- Closes the service opening on top of a spraying drone's electronics bay and keeps out spray and wash water.
- The opening is an octagon, 180 mm across flats and 172 mm across its corner faces. Datum: its centre.
- Eight M3 threads surround it at (±94.5, ±33.5) and (±33.5, ±94.5).
- A 3 mm closed-cell foam strip lies between, to be squeezed to 2 mm.
- On each diagonal, two 7.6 mm screw heads stand on the plate, 101 mm out and 14 mm either side; stay clear of them.
- An outer cover arches about 20 mm above the plate here. M3 button heads are 1.65 mm high.
- Taken off for service only. 500 a year.

Nothing rests on the lid, so a 1 mm sheet will do. Squeezed foam takes 2 mm, the sheet 1 mm and the screw heads 1.65 mm of the 20 mm, which leaves about 15 mm under the cover.

The lid overlaps the opening by 9 mm all round, which puts the screws in the middle of the foam. That makes it 198 mm across flats and 190 mm across its corner faces, which stay 2.2 mm clear of the neighbouring heads. A wider lap would soon run into them.

I laser-cut it from 5052, deburr and anodise it. Flat sheet needs no tool at this number. The eight holes are 3.4 mm and the corners are rounded to 8 mm. The longest gap between screws is 86 mm, and there the thin sheet will bow up a little over the foam. A hose test must show that enough squeeze remains.

The model, in build123d:

```python
"""Hatch lid."""

import math
from functools import cache
from build123d import *

CLEAR = {3: 3.4, 4: 4.5, 5: 5.5, 6: 6.6}
HATCH_HALF = 90
HATCH_CORNER_R = 86
PLATE_CORNER = 8
LID_T = 1
LID_LAP = 9
CUT = Mode.SUBTRACT


def octagon(half_x, front, rear, cut):
    return [(half_x, rear - cut), (half_x - cut, rear), (cut - half_x, rear), (-half_x, rear - cut),
            (-half_x, front + cut), (cut - half_x, front), (half_x - cut, front), (half_x, front + cut)]


def square_octagon(half, corner_r):
    """A square of that half width whose corners are cut off corner_r from the centre."""
    return octagon(half, -half, half, 2 * half - corner_r * math.sqrt(2))


def holes(d, places):
    with Locations(*places):
        Circle(d / 2, mode=CUT)


HATCH, LID_HOLES, LID = (square_octagon(HATCH_HALF + lap, HATCH_CORNER_R + lap) for lap in (0, LID_LAP / 2, LID_LAP))


@cache
def make_hatch_lid():
    with BuildPart() as lid:
        with BuildSketch() as flat:
            Polygon(*LID, align=None)
            fillet(flat.vertices(), PLATE_CORNER)
            holes(CLEAR[3], LID_HOLES)
        extrude(amount=LID_T)
    return lid.part


result = make_hatch_lid()
```
